The saddle of a CNC lathe runs on two profile rails. Each rail is pressed sideways against a shoulder of the cast bed, and this part presses from the other side. Heights are from the rail's foot.

- Rail flank: flat from the foot to 13 mm up.
- Bed: a side face below the foot, nominally flush with the flank, down to -20 mm. The rail may stand 0.1 mm proud of it or behind it.
- Threads in that face: M6, 9.5 mm deep, at -7 mm, every 40 mm along the rail.
- Runner blocks pass over at +6.5 mm.
- Load: the cut pushes sideways with 4 kN. Two clamps beside a block take it, 2 kN each.
- Coolant and fine chips get in.
- Quantity: 12,000 a year.

At 12,000 a year the piece should need little machining. It is a sawn length of bright C45 flat bar, 20 x 24 x 10 mm, with one stepped hole and one shallow cut.

That cut makes it work. The back is relieved by 0.3 mm over its middle 16 mm, so only a 4 mm heel on the bed and a 4 mm toe on the rail touch. With a flat back, a rail slightly behind the bed's face would not be pressed at all. The relief runs 1 mm past the rail's foot, which keeps the toe off the bed's corner.

The top lies 5 mm above the foot, 1.5 mm under the passing blocks.

The screw sits midway, so half its pull reaches a rail that is flush with the bed. If the rail lies 0.1 mm behind, the clamp tips and bears on the upper edges of heel and toe, 8 mm and 12 mm from the screw. Then only 8/20 of the pull arrives: 2 kN there needs 5 kN in the M6 screw. Its head is sunk 6 mm. Beside the counterbore two cheeks of 4.5 mm remain. They alone would bend at 2,000 N x 12 mm / 141 mm³ = 170 N/mm², which C45 bears.

CAD program (OpenSCAD, mm):

```openscad
// Rail clamp. Its back lies on z = 0, the screw on the axis; y points up, and the rail's foot is at y = 7. It bridges from its heel on the bed to its toe on the rail.

$fn = 96;

CLEAR = 6.6;         // M6
COUNTERBORE = 11;    // M6
CLAMP = [20, 24, 10];
CLAMP_TOP = 5;
CLAMP_SCREW_N = -7;
CLAMP_GRIP = 4;
CLAMP_RELIEF = [16, 0.3];
eps = 0.01;

top = CLAMP_TOP - CLAMP_SCREW_N;

// Clearance hole down -z from where the head bears, and counterbore above.
module screw_hole(grip, sunk) {
    translate([0, 0, -grip - eps])
        cylinder(d = CLEAR, h = grip + 2 * eps);
    cylinder(d = COUNTERBORE, h = sunk);
}

difference() {
    translate([-CLAMP[0] / 2, top - CLAMP[1], 0])
        cube(CLAMP);

    translate([-CLAMP[0] / 2 - eps, -CLAMP_RELIEF[0] / 2, -eps])
        cube([CLAMP[0] + 2 * eps, CLAMP_RELIEF[0], CLAMP_RELIEF[1] + eps]);

    translate([0, 0, CLAMP_GRIP])
        screw_hole(CLAMP_GRIP, CLAMP[2]);
}
```
